Maintenance staff reach an AGV's oil couplings and a small battery through openings in its side skirts, and each opening needs a removable cover. The opening is 528 × 318 mm with 5 mm corner radii, in 5 mm steel plate. Behind it sits a welded frame, also 5 mm thick, which reaches 25 mm into the opening all round and can be tapped. The cover must finish level with the skirt, since loads and people pass close by, and should stand up to the same knocks. It comes off every few weeks with a hand tool. Twenty covers are built each year, and any of them should fit any opening.

To finish level with the skirt and take the same knocks, the cover is the same stuff: 5 mm S235, cut by laser. It rests on the frame behind, which takes any push, and weighs 6.5 kg.

At 524 × 314 mm it leaves a 2 mm joint all round. That is enough to drop it in by hand and to let any cover fit any opening after painting. Its corners have a 3 mm radius.

Four M5 button-head screws hold it, one near each corner, on 498 × 288 mm; only their heads, 2.75 mm high, stand proud. The screws sit 15 mm in from the opening's edge. That leaves 10 mm from their centres to the frame's inner edge, and 13 mm to the cover's own. More screws would only slow the service, as the frame supports every edge.

The part in OpenSCAD (millimetres):

```openscad
// Hatch.

$fn = 96;

skirt_t = 5;
clear_m5 = 5.5;  // ISO 273
hatch = [528, 318];
cover_gap = 2;    // joint round a cover
cover_edge = 15;  // from the opening's edge to its screws
corner_r = 3;
eps = 0.01;

function grid(dx, dy, at = [0, 0], nx = 2, ny = 2) = [
    for (i = [0 : nx - 1], j = [0 : ny - 1])
        [at[0] + (i - (nx - 1) / 2) * dx, at[1] + (j - (ny - 1) / 2) * dy]
];

// A rectangle on z = 0, centred; holes of diameter d at places.
module plate(wide, long, thick, d, places, radius) {
    difference() {
        linear_extrude(thick)
            offset(r = radius)
                square([wide - 2 * radius, long - 2 * radius], center = true);
        for (p = places)
            translate([p[0], p[1], -eps])
                cylinder(d = d, h = thick + 2 * eps);
    }
}

hatch_screws = grid(hatch[0] - 2 * cover_edge, hatch[1] - 2 * cover_edge);

plate(hatch[0] - 2 * cover_gap, hatch[1] - 2 * cover_gap, skirt_t, clear_m5, hatch_screws, radius = corner_r);
```
